- Drives the short link of one gripper finger. Two other fingers have their own pinions with different timing; this is number two, and a fitter must see that on its −z side.
- Meshes with a bronze wheel: 30 teeth, module 1, 20 degrees, shift −0.25, 5.2 mm wide, right-hand teeth at 2.8 degrees; centres 21.5 mm apart.
- Turns on a 3.97 mm pin.
- Carries two link plates, each 2 mm thick, with 4.5 mm between them. Each has a hexagonal hole 7 mm across flats, whose corner opposite the link's arm is cut flat 3.1 mm from the axis.
- Timing: with the arm at 0 degrees, one tooth's centre lies at −120 degrees, seen from +z. The wheel then lies at 111 degrees when the finger is wide open, and at 187 when it is fully closed.
- Worst case: 680 N on a tooth. Swings 76 degrees; greased, indoors.
- Fifty a year.

With 30 teeth opposite and 21.5 mm between centres, the pinion has 13 teeth. So few would be undercut without a shift of at least (17 − 13) / 17 = 0.235, so I use +0.25, which the wheel's −0.25 matches. The teeth lean 2.8 degrees to the left, as parallel gears need opposite hands.

They fill the 4.5 mm between the plates. The root stress is 680 / (4.5 x 0.33) = 460 MPa, so the steel is 42CrMo4, quenched and tempered, which yields at 750.

On each side a hexagon 2 mm long carries a plate, with 0.04 mm of play. One corner is cut flat, so a plate fits one way only. That flat sits 300 degrees from a tooth, which puts the tooth at −120 degrees from the arm. The thinnest wall to the 4 mm bore, at this flat, is 1.1 mm, and 0.7 mm at the bore's lead-in.

Two small drilled dots, on neighbouring teeth that never bear the grip, mark it as number two. The nearer tooth comes within 26 degrees of the line of centres and dips between the wheel's teeth, but a tooth takes the grip only from 16. Nickel plating protects it.

The part in CadQuery (millimetres):

```python
"""Near pinion."""

import math
import cadquery as cq

LEAD_IN = 0.4


def polar(length, angle, origin=(0, 0)):
    return (origin[0] + length * math.cos(math.radians(angle)), origin[1] + length * math.sin(math.radians(angle)))


def tan(angle):
    return math.tan(math.radians(angle))


MODULE, PRESSURE_ANGLE = 1, 20
WHEEL_TEETH, PINION_TEETH = 30, 13
SHIFT = 0.25  # plus on the pinion and minus on the wheel, against undercut
PINION_BACKLASH = 0.04
WHEEL_R = 25  # from the wheel's axis to that of the worm that drives it
WORM_PITCH_R = WHEEL_R - MODULE * (WHEEL_TEETH / 2 - SHIFT)
LEAD_ANGLE = math.degrees(math.atan(MODULE / 2 / WORM_PITCH_R))
PIN_BORE = 4
SIDE_PLAY = 0.25
LINK_T = 4
SLOT_W = LINK_T + 2 * SIDE_PLAY
PLATE_T = 2
CRANK_T = SLOT_W + 2 * PLATE_T
HEX_AF, HEX_PLAY, HUB_D, KEY_FLAT = 7, 0.04, 7.8, 3.1
DOT_R = 6.3
DOT_D = 0.8
DOT_ANGLE = -135
CLOCKS = (0, -120, 120)


def gear_outline(teeth, shift, backlash):
    """Involute teeth, the first one on +x."""
    pitch_r = MODULE * teeth / 2
    base_r = pitch_r * math.cos(math.radians(PRESSURE_ANGLE))
    root_r, tip_r = pitch_r + MODULE * (shift - 1.25), pitch_r + MODULE * (shift + 1)
    thickness = MODULE * (math.pi / 2 + 2 * shift * tan(PRESSURE_ANGLE)) - backlash

    def involute(r):
        angle = math.acos(base_r / r)
        return math.tan(angle) - angle

    flank = [(r, math.degrees(thickness / (2 * pitch_r) + involute(pitch_r) - involute(r))) for r in (base_r + (tip_r - base_r) * (k / 5) ** 2 for k in range(6))]
    pitch = 360 / teeth
    root_half = flank[0][1] + math.degrees(0.12 * MODULE / root_r)
    outline = cq.Workplane("XY").moveTo(*polar(root_r, -root_half))
    for middle in (k * pitch for k in range(teeth)):
        rising, falling = [[polar(r, middle + side * half) for r, half in flank] for side in (-1, 1)]
        falling.reverse()
        outline = (
            outline.lineTo(*rising[0])
            .spline(rising[1:], includeCurrent=True)
            .threePointArc(polar(tip_r, middle), falling[0])
            .spline(falling[1:], includeCurrent=True)
            .lineTo(*polar(root_r, middle + root_half))
            .threePointArc(polar(root_r, middle + pitch / 2), polar(root_r, middle + pitch - root_half))
        )
    return outline.close()


def twist(teeth, width):
    """Degrees by which teeth at the worm's lead angle turn across their width."""
    return math.degrees(2 * width * tan(LEAD_ANGLE) / (MODULE * teeth))


def helical(teeth, shift, backlash, width, hand):
    """Teeth about z = 0; hand is 1 for right and -1 for left."""
    angle = hand * twist(teeth, width)
    return (
        gear_outline(teeth, shift, backlash)
        .twistExtrude(width, angle)
        .rotate((0, 0, 0), (0, 0, 1), -angle / 2)
        .translate((0, 0, -width / 2))
    )


def keyed_hexagon(play=0, clock=0):
    """Corners, clockwise, of the hexagon between pinion and link plate; the one at -x is cut to an odd flat."""
    r, flat = (HEX_AF - play) / math.sqrt(3), KEY_FLAT - play / 2
    half = (r - flat) * tan(60)
    corners = [(-flat, half), *[polar(r, angle) for angle in (120, 60, 0, -60, -120)], (-flat, -half)]
    return [polar(y, 90 - clock, polar(x, -clock)) for x, y in corners]


def pinion_dots(n):
    """On the sides of n neighbouring teeth that never bear the grip."""
    pitch = 360 / PINION_TEETH
    first = round((DOT_ANGLE - CLOCKS[n - 1]) / pitch)
    return [polar(DOT_R, (first + k) * pitch + twist(PINION_TEETH, SLOT_W) / 2) for k in range(n)]


def pin_hole(d, outer):
    """A bore along z, out to outer on both sides, with a lead-in at each mouth."""
    side = [(d / 2, outer - LEAD_IN), (d / 2 + LEAD_IN, outer), (0, outer)]
    return (
        cq.Workplane("XZ")
        .polyline([*side, *[(r, -z) for r, z in reversed(side)]])
        .close()
        .revolve(360, (0, 0), (0, 1))
    )


n = 2

hexagon = cq.Workplane("XY").polyline(keyed_hexagon(HEX_PLAY, CLOCKS[n - 1])).close().extrude(CRANK_T, both=True)
dot = cq.Solid.makeCone(DOT_D / 2, 0, DOT_D / 2)
dots = (
    cq.Workplane("XY", origin=(0, 0, -SLOT_W / 2))
    .pushPoints(pinion_dots(n))
    .eachpoint(lambda loc: dot.moved(loc), useLocalCoordinates=True)
)

pinion = (
    cq.Workplane("XY")
    .circle(HUB_D / 2)
    .extrude(CRANK_T / 2, both=True)
    .edges("%CIRCLE")
    .chamfer(LEAD_IN)
    .intersect(hexagon)
    .union(helical(PINION_TEETH, SHIFT, PINION_BACKLASH, SLOT_W, -1))
    .cut(pin_hole(PIN_BORE, CRANK_T / 2))
    .cut(dots)
)

result = pinion
```
